This part backs up a thin domed wall plate where a lamp's arm is clamped through its centre.

- Plate: 1 mm steel. Seen from the clamp's axis, its inside is flat to a radius of 8.6 mm, then falls away toward the wall, round a bend of 7 mm radius, as a 12.7° cone. The cone is clear to a radius of 23.5 mm; other features begin just beyond.
- Room side: the arm's collar bears on the plate over 16.5 mm.
- The collar's key, a 10.5 mm square with corners on a 14 mm circle, reaches 0.8 mm past the plate's inside face. An M10 thread follows.
- Wall side: a toothed washer 16 mm across and a nut, clamping with 2,500 N.
- Load: 5.2 N m of bending from the arm, which the thin plate can't take at the collar's edge alone.
- The joint carries ground current, in damp air.
- 20,000 a year.

The arm's moment reaches the plate as a couple: the collar presses on one side and whatever lies under the nut on the other. With only the 16 mm toothed washer the two are 16 mm apart, and 5.2 N m makes 320 N. A washer 44 mm across moves its edge out to 22 mm. The couple is then 30 mm wide and the force 172 N. It also stays on the clear part of the cone, which ends at 23.5 mm.

It is dished to the plate's inside, so that it bears over its whole face and the nut doesn't flatten the dome. It is 2 mm thick, twice the plate. The middle stays flat for 17 mm under the toothed washer.

The hole is a 10.7 mm square, which passes over the key and the thread. The key ends inside the washer's thickness, so the nut clamps the washer and not the key.

DC01 is blanked, dished, trimmed and pierced. Zinc plating without lacquer lets the teeth make contact.

The model, in OpenSCAD:

```openscad
/*
Wide washer. It is dished to lie against the inside of the dome.

The wall is z = 0, and +z points into the room. The flat of the plate's inside is at z = 31.
*/

$fn = 96;

PLATE_T = 1;
PLATE_R = 70;
PLATE_DEPTH = 32;
PLATE_PROFILE = [[0, PLATE_DEPTH], [9.5, PLATE_DEPTH, 8], [34, 26.5, 150], [56.5, 19, 2.5], [58, 14.5, 1.6], [PLATE_R, 11, 2.5], [PLATE_R, 0]];
WASHER_D = 44;  // the dished washer under the wall nut takes the arm's moment into the dome
WASHER_T = 2;
KEY_HOLE = 10.7;
KEY_HOLE_ROUND = 0.8;
BEND_STEPS = 8;

// The dome is flat in the middle, then bends down into a cone.
bend_x = PLATE_PROFILE[1][0];
bend_z = PLATE_PROFILE[1][1];
bend_r = PLATE_PROFILE[1][2];
cone_x = PLATE_PROFILE[2][0];
cone_z = PLATE_PROFILE[2][1];
slope = atan2(bend_z - cone_z, cone_x - bend_x);
arc_x = bend_x - bend_r * tan(slope / 2);
arc_z = bend_z - bend_r;

// A point on the bend, at a depth below the dome's outside.
function arc_point(depth, angle) =
    let (r = bend_r - depth)
    [arc_x + r * sin(angle), arc_z + r * cos(angle)];

// The points along the bend, from one angle to another.
function bend_points(depth, start, end) =
    [for (i = [0:BEND_STEPS]) arc_point(depth, start + (end - start) * i / BEND_STEPS)];

// The point at the washer's rim, at a depth below the dome's outside.
function rim_point(depth) =
    let (x = WASHER_D / 2)
    [x, bend_z - (x - bend_x) * tan(slope) - depth / cos(slope)];

top = PLATE_T;
bottom = PLATE_T + WASHER_T;

module square_hole() {
    linear_extrude(PLATE_DEPTH)
        offset(r = KEY_HOLE_ROUND)
            offset(delta = -KEY_HOLE_ROUND)
                square(KEY_HOLE, center = true);
}

module washer() {
    difference() {
        rotate_extrude()
            polygon(concat(
                [[0, PLATE_DEPTH - top]],
                bend_points(top, 0, slope),
                [rim_point(top), rim_point(bottom)],
                bend_points(bottom, slope, 0),
                [[0, PLATE_DEPTH - bottom]]
            ));
        square_hole();
    }
}

washer();
```
